Distances run outward from the rear face of the carriage, with the valve shut.

- Links an air cylinder to the carriage of a vacuum gate valve: 80 mm of travel, 680 N at most, 200,000 cycles a year, about 150 °C.
- Carriage: M6 thread through 9 mm of metal. It is turned on the stem until level and the right way up, at most half a turn either side of its nominal depth, then locked by a nut 5.2 mm thick.
- Bellows collar: bore 10.1 mm, at 83 to 86 mm, welded gas-tight to the stem. The bellows, 14 mm inside, must never be twisted.
- Wall: a 13 mm hole, from 201 to 209 mm.
- Cylinder rod: end face at 147 mm, tapped M6, 13 mm deep. With the valve open, spanners reach it between 209 and 239 mm.
- 20 a year.

The collar is welded on and the front end works in vacuum, so I use 316L. A ground 10 mm bar fits the collar and needs turning only at its ends.

The shank is 138 mm long between shoulders. The front thread is 18 mm: 9 in the carriage, 5.2 in the nut, 2 of relief groove, and 1.8 to spare for levelling, which takes up to half a turn, 0.5 mm, either way. The rear thread is 9 mm and seats its shoulder against the rod.

The relief grooves are the weakest sections, 4.6 mm across: 680 / 16.6 = 41 MPa, modest for repeated load.

Twist would ruin the bellows, so there are two pairs of flats, 8 mm across and 10 long. The front pair takes the lock nut's torque. The rear pair stands in the spanner gap when the valve is open, and holds the stem while the rod is tightened.

The model, in CadQuery:

```python
"""Gate stem. Z runs outward from the inner face of the wall, which is 201 mm from the rear face of the carriage with the valve shut."""

import math
import cadquery as cq

PITCH = {3: 0.5, 4: 0.7, 5: 0.8, 6: 1, 8: 1.25, 10: 1.5, 12: 1.75}

GATE_TRAVEL = 80
BONNET_END = 252
VALVE_STEM_D = 10
VALVE_FLANGE_T = 8
CARRIAGE_BACK = (42, 51)
STEM_THREAD = 6
STEM_THREAD_L = 9
STEM_FLATS = (8, 10)
RELIEF_W = 2
YOKE_H = 30
VALVE_ROD_OUT = 12
GATE_STUD_L = 18
GATE_STEM_SPAN = CARRIAGE_BACK[0] + GATE_STUD_L - BONNET_END, VALVE_FLANGE_T + YOKE_H - VALVE_ROD_OUT - GATE_TRAVEL


def stud(d, root, end):
    """The profile of a threaded end, from its relief groove to the axis."""
    r, low, way = d / 2, d / 2 - 0.7 * PITCH[d], math.copysign(1, end - root)
    return [(low, root), (low, root + way * RELIEF_W), (r, root + way * RELIEF_W), (r, end - way * (r - low)), (low, end), (0, end)]


def spanner_flats(flats, top):
    across, long = flats
    return (
        cq.Workplane("XY", origin=(0, 0, top - long))
        .pushPoints([(0, -0.75 * across), (0, 0.75 * across)])
        .rect(2 * across, across / 2)
        .extrude(long)
    )


def valve_stem(low, high, stud_l=STEM_THREAD_L):
    """Ground bar between two shoulders, threaded at both ends, with flats at the cylinder's end."""
    profile = [
        *stud(STEM_THREAD, low, low - stud_l)[::-1],
        (VALVE_STEM_D / 2, low),
        (VALVE_STEM_D / 2, high),
        *stud(STEM_THREAD, high, high + STEM_THREAD_L),
    ]
    return (
        cq.Workplane("XZ")
        .polyline(profile)
        .close()
        .revolve(360, (0, 0, 0), (0, 1, 0))
        .cut(spanner_flats(STEM_FLATS, high - 1))
    )


stem = valve_stem(*GATE_STEM_SPAN, GATE_STUD_L)
stem = stem.cut(spanner_flats(STEM_FLATS, GATE_STEM_SPAN[0] + STEM_FLATS[1] + 1))  # a spanner here keeps the lock nut's torque from the bellows

result = stem
```
